A walking frame's front wheel swivels in a plastic bearing sleeve. This part holds that sleeve at the front corner of the aluminium side frame. Datum: the centre of its lower face, axis vertical.

- The sleeve's spigot goes in from below, 44 mm deep. It tapers 0.6° a side, and its ribs measure 34.08 mm across at the mouth.
- One M5 thread-cutting screw locks the sleeve, 10 mm up, from one side.
- The caster stem ends 42 mm up inside.
- A 22 × 36 mm tube stands on top, its end 50 mm up. Its far end is closed, so it must be able to breathe while it is joined.
- A 22 × 40 mm rail meets the side, centred 27 mm up.
- Load: 435 N upward, 52 mm off the axis.
- Rain and road dirt. 120,000 a year.

Both neighbours are aluminium tubes, so a 6061 piece can be welded to them and aged to T6 with the frame. Everything about it is round, which makes turning from 40 mm bar the direct route.

The bore is 34 mm at the mouth and narrows by the sleeve's own 0.6° a side over 45 mm. The ribs are 0.08 mm larger, so the spigot wedges along its whole length instead of rocking on one edge. The offset load makes 435 × 52 = 22.6 N·m; taken at the two ends of the 44 mm spigot, that is a couple of roughly 0.5 kN, carried by walls of 3 mm or more.

The 50 mm height gives the 40 mm deep rail a full face to weld to. A 5 mm roof carries the upper tube, and a 16 mm hole through it vents that tube. A single 4.2 mm cross hole takes the locking screw's thread.

The part in CadQuery (millimetres):

```python
"""Socket."""

import math

import cadquery as cq

SOCKET_D, SOCKET_H, SOCKET_BORE, SOCKET_DEEP, SOCKET_SCREW = 40, 50, 34, 45, 10
SOCKET_TAPER = 0.6  # degrees a side: the sleeve wedges in over its whole length

bore_top = SOCKET_BORE / 2 - SOCKET_DEEP * math.tan(math.radians(SOCKET_TAPER))

socket = (
    cq.Workplane("XZ")
    .polyline(
        [
            (SOCKET_BORE / 2, 0),
            (SOCKET_D / 2, 0),
            (SOCKET_D / 2, SOCKET_H),
            (16 / 2, SOCKET_H),
            (16 / 2, SOCKET_DEEP),
            (bore_top, SOCKET_DEEP),
        ]
    )
    .close()
    .revolve(360, (0, 0, 0), (0, 1, 0))
)
screw = cq.Workplane("YZ", origin=(0, 0, SOCKET_SCREW)).circle(4.2 / 2).extrude(SOCKET_D)
socket = socket.cut(screw)

result = socket
```
